Design the anchorage under a robot column, one for each of 200 bases a year. It sits in the base frame, directly under a 3 mm steel deck, between two steel cross members whose facing sides are 320 mm apart, with the column's axis midway.

The column's foot plate is 20 mm thick and stands on the deck. Eight M16 x 40 screws come down through both. Taking the column's axis as datum, they lie on a 130 mm grid of three by three, without the middle one. Nobody can hold a nut below once the deck is on.

The arm puts up to 1.5 kNm of bending into the column, in any direction. Keep the weight down where the metal does nothing.

With no access from below, the threads must be in the piece itself. The screws pass 23 mm of foot and deck, which leaves 17 mm. A 20 mm S235 plate takes all of it, just over one diameter.

The plate is 320 mm square, so two edges meet the cross members and are welded there. The outer screws then lie only 30 mm from a weld. A row of three pulls 1,500 / 0.26 = 5.8 kN; over that lever it bends the 320 x 20 mm section with about 8 MPa when the column bends toward a cross member.

The middle carries little, so a 170 mm hole takes out 3.6 kg. It still leaves 37 mm of metal to the nearest threads. When the column bends along the cross members, a row pulls on the strip between the hole and a free edge, 75 mm wide and 59 mm beside the middle screw's thread. Taken as a beam that rests on the two welds, with 1.92 kN at each screw, it bears 1.92 x (320 / 4 + 30) = 211 Nm. That makes about 54 MPa, a quarter of the steel's yield strength, and is the worst case. The outline and the large hole are laser cut, and the eight holes are drilled and tapped.

The model, in build123d:

```python
"""Column pad."""

import math
from dataclasses import dataclass
from build123d import *

PAD_L = 320
PAD_H = 20
PAD_BORE = 170
COLUMN_BOLTS = 130
PITCH = {3: 0.5, 4: 0.7, 5: 0.8, 6: 1, 8: 1.25, 10: 1.5, 12: 1.75, 16: 2, 20: 2.5}
FLIP = Rot(180, 0, 0)


def segments(corners):
    """A closed outline as (start, end, arc centre or None). A corner is (u, v), (u, v, chamfer) or (u, v, -radius)."""
    ends = []
    for before, corner, after in zip([corners[-1], *corners], corners, [*corners[1:], corners[0]]):
        p, size = Vector(*corner[:2]), corner[2] if len(corner) > 2 else 0
        back, on = (Vector(*before[:2]) - p).normalized(), (Vector(*after[:2]) - p).normalized()
        half = math.acos(max(-1, min(1, back.dot(on)))) / 2
        leg = size if size >= 0 else -size / math.tan(half)
        ends.append((p + back * leg, p + on * leg, p + (back + on).normalized() * (-size / math.sin(half)) if size < 0 else None))
    out = []
    for (a, b, centre), (c, _, _) in zip(ends, [*ends[1:], ends[0]]):
        out += [s for s in ((a, b, centre), (b, c, None)) if (s[0] - s[1]).length > 1e-6]
    return out


def outline(corners, plane=Plane.XY):
    """The sketch inside such an outline."""
    with BuildSketch(plane) as sketch:
        with BuildLine():
            for a, b, centre in segments(corners):
                if centre is None:
                    Line(a, b)
                else:
                    ThreePointArc(a, centre + ((a + b) / 2 - centre).normalized() * (a - centre).length, b)
        make_face()
    return sketch.sketch


def radii(profile):
    return [(d / 2, *rest) for d, *rest in profile]


def half_section(profile):
    """The sketch of a turned piece, from corners given as (diameter, z)."""
    return outline(radii(profile), Plane.XZ)


def spots(points, z=0, up=True):
    """Mouths of holes on a flat face; each one's Z points out of the metal."""
    return [Pos(x, y, z) if up else Pos(x, y, z) * FLIP for x, y in points]


@dataclass
class Holes:
    places: list
    d: float
    depth: float
    kind: str = "drill"  # or tap, ream
    blind: bool = False
    bore: tuple = ()  # counterbore: diameter, depth
    sink: float = 0  # countersink, 90 degrees
    tip: float = 0  # the cone that the drill leaves in the floor

    @property
    def core(self):
        return round(self.d - PITCH[self.d], 1) if self.kind == "tap" else self.d

    @property
    def core_depth(self):
        return self.depth + (2 * PITCH[self.d] if self.kind == "tap" and self.blind else 0)


def tapped(places, m, depth, blind=False):
    return Holes(places, m, depth, "tap", blind)


def hole_profile(h):
    floor = [(0, -h.core_depth), (h.core, -h.core_depth), (h.core, -h.depth)] if h.core_depth > h.depth else [(0, -h.depth - h.tip)]
    if h.sink:
        mouth = [(h.d, (h.d - h.sink) / 2), (h.sink + 0.4, 0.2), (0, 0.2)]
    else:
        mouth = [(h.d, -h.bore[1]), (h.bore[0], -h.bore[1]), (h.bore[0], 0), (0, 0)] if h.bore else [(h.d, 0), (0, 0)]
    return [*floor, (h.d, -h.depth), *mouth]


def drill(patterns):
    """Cuts named hole patterns into the piece that is being built."""
    for h in patterns.values():
        hole = make_turned(hole_profile(h))
        with Locations(*h.places):
            add(hole, mode=Mode.SUBTRACT)


def make_turned(profile, holes=None):
    """Any piece that is a revolved section with holes."""
    with BuildPart() as piece:
        revolve(half_section(profile), Axis.Z)
        drill(holes or {})
    return piece.part


def column_bolt_points():
    return [(i * COLUMN_BOLTS, k * COLUMN_BOLTS) for i in (-1, 0, 1) for k in (-1, 0, 1) if i or k]


def pad_holes():
    return {"column": tapped(spots(column_bolt_points(), PAD_H), 16, PAD_H), "middle": Holes(spots([(0, 0)], PAD_H), PAD_BORE, PAD_H)}


w = PAD_L
h = PAD_L
t = PAD_H
r = 5
holes = pad_holes()

with BuildPart() as piece:
    with BuildSketch():
        RectangleRounded(w, h, r)
    extrude(amount=t)
    drill(holes or {})

result = piece.part
```
